The nut closes the outer end of a jack's hydraulic cylinder, guides the ram's rod and clamps the oil tank.

Datum: the face on which the ram stops at full stroke; outward is positive.
- The cylinder ends at −1 mm, with an external M80 × 2 thread on its last 22 mm.
- The tank is a tube of 104 mm bore and 110 mm outside. It ends at −9 mm and must be sealed and clamped there.
- The rod is 44.9 mm, hard chromed. The ram's 58 mm shoulder strikes the datum face with up to 184 kN.
- Oil inside is at tank pressure. Grit sits on the rod outside.
- With the ram home, a block on the rod stands at 81 mm.
- The nut must come off with hand tools for resealing.
- Quantity: 600 a year.

Thread, rod guide and seal seats must share one axis, or the rod binds. One turned piece of C45 does it all, with those faces cut in one chucking and then blackened.

The M80 × 2 thread engages the cylinder over 19 mm. At full stroke 184 kN loads it to about 184,000 / (π × 80 × 19 / 2) = 77 MPa in shear. The stop face sees 175 MPa under the ram's shoulder.

Outside, a 103.8 mm spigot, 14 mm long, enters the tank with a groove for a 3 mm O-ring. The 110 mm flange behind it clamps the tank's end.

The rod runs in a 45 mm bore, 24 mm long. Halfway along is a groove for a 3 mm O-ring, which is enough at tank pressure. How well it keeps out grit is to be tested. Two 8 mm holes, 33 mm from the axis, take a pin spanner.

The model, in CadQuery:

```python
"""Top nut."""

import cadquery as cq

PLAY = 0.2
GAP = 0.5
GLANDS = {2: (1.6, 2.7), 3: (2.35, 4)}  # by O-ring cord: depth from the sealed face, width
ROD_D = 45
CYLINDER_D = 80
THREAD_L = 22
RELIEF_W = 4
TANK_D = 110
TANK_BORE = 104
SPIGOT = 14
NUT_DEPTH = THREAD_L + 1
NUT_FLANGE = 8
NUT_GUIDE = 24
SPANNER_R = 33
SPANNER_D = 8


def round_bar(d, start, end):
    return cq.Workplane("XY").workplane(offset=start).circle(d / 2).extrude(end - start)


depth, width = GLANDS[3]
nose = CYLINDER_D + 5

nut = (
    round_bar(TANK_BORE - PLAY, -NUT_DEPTH, 0).faces("<Z").edges().chamfer(1)
    .union(round_bar(TANK_D, SPIGOT - NUT_DEPTH, NUT_FLANGE).faces(">Z").edges().chamfer(1))
    .union(round_bar(nose, NUT_FLANGE, NUT_GUIDE).faces(">Z").edges().chamfer(1))
)

seal_groove = (
    cq.Workplane("XY")
    .workplane(offset=SPIGOT / 2 - NUT_DEPTH - width / 2)
    .circle(TANK_D / 2)
    .circle(TANK_BORE / 2 - depth)
    .extrude(width)
)

nut = (
    nut.cut(seal_groove)
    .cut(round_bar(CYLINDER_D, -NUT_DEPTH, 0))  # M80 x 2
    .cut(round_bar(CYLINDER_D + GAP, -RELIEF_W, 0))
    .cut(round_bar(ROD_D, 0, NUT_GUIDE))
    .cut(round_bar(ROD_D + 2 * depth, (NUT_GUIDE - width) / 2, (NUT_GUIDE + width) / 2))
)

drilled = (
    cq.Workplane("XZ")
    .polyline([(0, 0), (SPANNER_D / 2, 0), (SPANNER_D / 2, -SPANNER_D), (0, -1.3 * SPANNER_D)])
    .close()
    .revolve(360, (0, 0, 0), (0, 1, 0))
)
for y in (SPANNER_R, -SPANNER_R):
    nut = nut.cut(drilled.translate((0, y, NUT_GUIDE)))  # for a pin spanner

result = nut
```
